- Closes the hatchway in the top of a drone's wing, over lead plugs that crews must reach.
- Datum: mid-span on the chord plane, y aft. Wing section NACA 2414, y −212 to 200.
- Hatchway in the 0.95 mm skin: x ±53, y −55 to 145, with a slot 16.6 wide running forward from its front edge.
- A 10 mm spar tube crosses below at y 115, z 4.
- A draw latch ahead of y −62 pulls forward. Its keeper sits 2 mm above the wing's surface and takes two 2.2 mm tapping screws at x ±3.5, 10.5 behind y −62.
- Suction in a 4 g gust: 2 kPa.
- Opened by hand, often, in salt air.
- One per aircraft, 60 a year.

The cover must follow a curved wing, hold against suction and open with one latch. Sintered PA12 makes the curved sheet and its hooks in one piece, without a tool.

The sheet is 120 × 214 mm and about 1.5 mm thick, so it laps the hatchway by 7 mm all round. Suction lifts it with 0.12 × 0.214 × 2,000 = 51 N.

Two tongues reach 4.9 mm under the skin at the front edge, and a 30 mm wide hook catches the spar tube from behind. The cover is set down 6 mm aft, where tongues and hook clear their edges, and slides forward. The latch pulls the same way and keeps it hooked.

Side guides with 0.15 mm of play centre it. A thick pad, 16 mm wide, fits the skin's slot and gives the keeper's screws 8 mm of depth.

The part in FreeCAD (millimetres):

```python
"""Wing cover."""

import math
import FreeCAD as App
import Part
from FreeCAD import Vector

BOND = 0.1  # gap between tongues and skin, and between hook and spar tube
ROOT_FOIL = (-212, 200, 0.14)  # leading edge, trailing edge, thickness; the section is NACA 24xx
CAMBER = 0.02
SKIN = 0.95  # as formed from 1 mm sheet
EDGE = 0.2  # half the room between the skins at the trailing edge
REAR_SPAR_Y = 115
REAR_SPAR_Z = 4
REAR_SPAR_D = 10
COVER, COVER_LAP, COVER_WALL = (60, -62, 152), 7, 1.5  # half width, front, rear
PAD_W = 16
KEEPER, KEEPER_SCREWS = 14, [(3.5, 10.5), (-3.5, 10.5)]


def block(x0, x1, y0, y1, z0, z1, r=0):
    """A pad or pocket between these faces, with its upright corners rounded by r."""
    corner = Vector(min(x0, x1), min(y0, y1), min(z0, z1))
    box = Part.makeBox(abs(x1 - x0), abs(y1 - y0), abs(z1 - z0), corner)
    if r:
        box = box.makeFillet(r, [e for e in box.Edges if e.BoundBox.ZLength > 0.1])
    return box


def prism(outline, x0, x1):
    """A polygon of y and z, extruded along x."""
    points = [Vector(x0, y, z) for y, z in outline]
    return Part.Face(Part.makePolygon(points + points[:1])).extrude(Vector(x1 - x0, 0, 0))


def steps(a, b, count):
    return [a + (b - a) * k / count for k in range(count + 1)]


def solve(rising, low, high):
    """Where a rising function passes zero."""
    for _ in range(32):
        middle = (low + high) / 2
        low, high = (middle, high) if rising(middle) < 0 else (low, middle)
    return middle


def foil(s, side, wall=0.0):
    """The point y + zj of the upper (1) or lower (-1) surface at s * s of the chord, wall under the skin."""
    front, rear, thick = ROOT_FOIL

    def at(s):
        u, chord = s * s, rear - front
        half = 5 * thick * chord * (0.2969 * s - 0.126 * u - 0.3516 * u ** 2 + 0.2843 * u ** 3 - 0.1036 * u ** 4) + (SKIN + EDGE) * u
        mean = CAMBER * chord * ((0.8 * u - u * u) / 0.16 if u < 0.4 else (0.2 + 0.8 * u - u * u) / 0.36)
        return complex(front + u * chord, mean + side * half)

    way = at(s + 1e-5) - at(s - 1e-5)
    return at(s) - side * 1j * way / abs(way) * wall


def foil_z(y, side, wall=0.0):
    return foil(solve(lambda s: foil(s, side, wall).real - y, 0, 1), side, wall).imag


def foil_run(x, side, wall=0.0):
    return [Vector(x, p.real, p.imag) for p in (foil(s, side, wall) for s in steps(0, 1, 18))]


def foil_body(x0, x1, wall=0.0):
    upper, lower = (foil_run(x0, side, wall) for side in (1, -1))
    ring = lower[:0:-1] + upper
    curve = Part.BSplineCurve()
    curve.interpolate(Points=ring, Parameters=[float(k) for k in range(len(ring))])
    outline = Part.Wire([curve.toShape(), Part.LineSegment(ring[-1], ring[0]).toShape()])
    return Part.Face(outline).extrude(Vector(x1 - x0, 0, 0))


def cover_latch_seat():
    return Vector(0, COVER[1], foil_z(COVER[1], 1) + COVER_WALL + 0.5)


ROUTED = 2.2  # radius in the corners of routed openings


def pilots(seat, spots, d=1.7, depth=8):
    """Holes for thread-forming screws."""
    return [Part.makeCylinder(d / 2, depth + 1, seat + Vector(x, y, -depth)) for x, y in spots]


COVER_HOOK = 6  # how far the cover slides forward onto its hooks

w, front, rear = COVER
seat = cover_latch_seat()
guide, spar = w - COVER_LAP - 0.15, REAR_SPAR_D / 2 + BOND
under = foil_z(front + COVER_LAP, 1, SKIN + BOND)

cover = block(-w, w, front, rear, 0, 60, r=6)
cover = cover.cut(foil_body(-w - 1, w + 1, -0.03))

fittings = []
for side in (1, -1):
    fittings.append(block(side * (guide - 1.5), side * guide, 30, 100, foil_z(100, 1) - 3, 60))
    edge = front + COVER_LAP + BOND
    tongue = [(edge, 60), (edge, under), (edge - COVER_HOOK + 2, under), (edge - COVER_HOOK + 1, under - 1), (edge - COVER_HOOK + 1, under - 2.5), (edge + 3, under - 2.5), (edge + 3, 60)]
    fittings.append(prism(tongue, side * 30 - 8, side * 30 + 8))
hook = [(spar, 50), (spar, -spar), (-0.5, -spar), (-0.5, -spar - 2.5), (spar + 3, -spar - 2.5), (spar + 3, 50)]
fittings.append(prism(hook, -15, 15).translated(Vector(0, REAR_SPAR_Y, REAR_SPAR_Z)))

cover = cover.multiFuse(fittings).removeSplitter()
cover = cover.common(foil_body(-w - 1, w + 1, -COVER_WALL))

pad = block(-PAD_W / 2, PAD_W / 2, 0.2, KEEPER + 2, -9, 0, r=ROUTED).translated(seat)
cover = cover.fuse(pad).removeSplitter()
for hole in pilots(seat, KEEPER_SCREWS):
    cover = cover.cut(hole)

result = cover.removeSplitter()
Part.show(result)
```
